- Gives one finger a hold to slide a glass door sideways. The push is about 3 N, and should stay under 5 N.
- It sits on the flat front face of a 4 mm pane that can't be drilled. Its centre is 28.5 mm from the pane's upright edge; a jamb covers the outer 4.5 mm of that edge.
- On the inner of two doors, it stands in the lane of the outer door. That door's edge stops 9.5 mm from the grip's centre, so keep within 9 mm of the centre.
- It may stand up to 8 mm proud of the glass.
- A hand may press on it with 100 N.
- Wet fingers, mist, cleaning.
- 2,000 a year; one small, simple tool can be paid for.

At 2,000 a year a small two-plate mould is worth having, and ABS suits a handled piece that gets wet. The mould parts at the flat back, so the whole front forms in one half and draws straight off with 1° of draft.

The disc is 15 mm across, inside the 9 mm radius allowed, and 6 mm high. Its back is flat all over, which gives 177 mm² for glue without a hole in the glass. A 100 N press on that area is under 0.6 MPa.

A dish 11 mm across and 3.5 mm deep takes the fingertip, so the push acts on a wall and does not rely on friction with a wet finger. It leaves a rim about 2 mm thick and a floor of 2.5 mm, near enough even to cool without a marked sink. The outer edge is rounded to 1.5 mm, and the dish's floor runs into its wall at 2.5 mm.

The part in FreeCAD (millimetres):

```python
"""Grip."""

import math

import FreeCAD as App
import Part
from FreeCAD import Vector

GRIP_D, GRIP_H, GRIP_R, DRAFT = 15, 6, 1.5, 1
DISH_D, DISH_DEPTH, DISH_R = 11, 3.5, 2.5  # takes a fingertip

slope = math.tan(math.radians(DRAFT))

grip = Part.makeCone(GRIP_D / 2, GRIP_D / 2 - GRIP_H * slope, GRIP_H)
top = [e for e in grip.Edges if abs(e.CenterOfMass.z - GRIP_H) < 1e-6]
grip = grip.makeFillet(GRIP_R, top)

floor_z = GRIP_H - DISH_DEPTH
dish = Part.makeCone(
    DISH_D / 2 - DISH_DEPTH * slope, DISH_D / 2, DISH_DEPTH, Vector(0, 0, floor_z)
)
floor = [e for e in dish.Edges if abs(e.CenterOfMass.z - floor_z) < 1e-6]
dish = dish.makeFillet(DISH_R, floor)
grip = grip.cut(dish)

result = grip
Part.show(result)
```
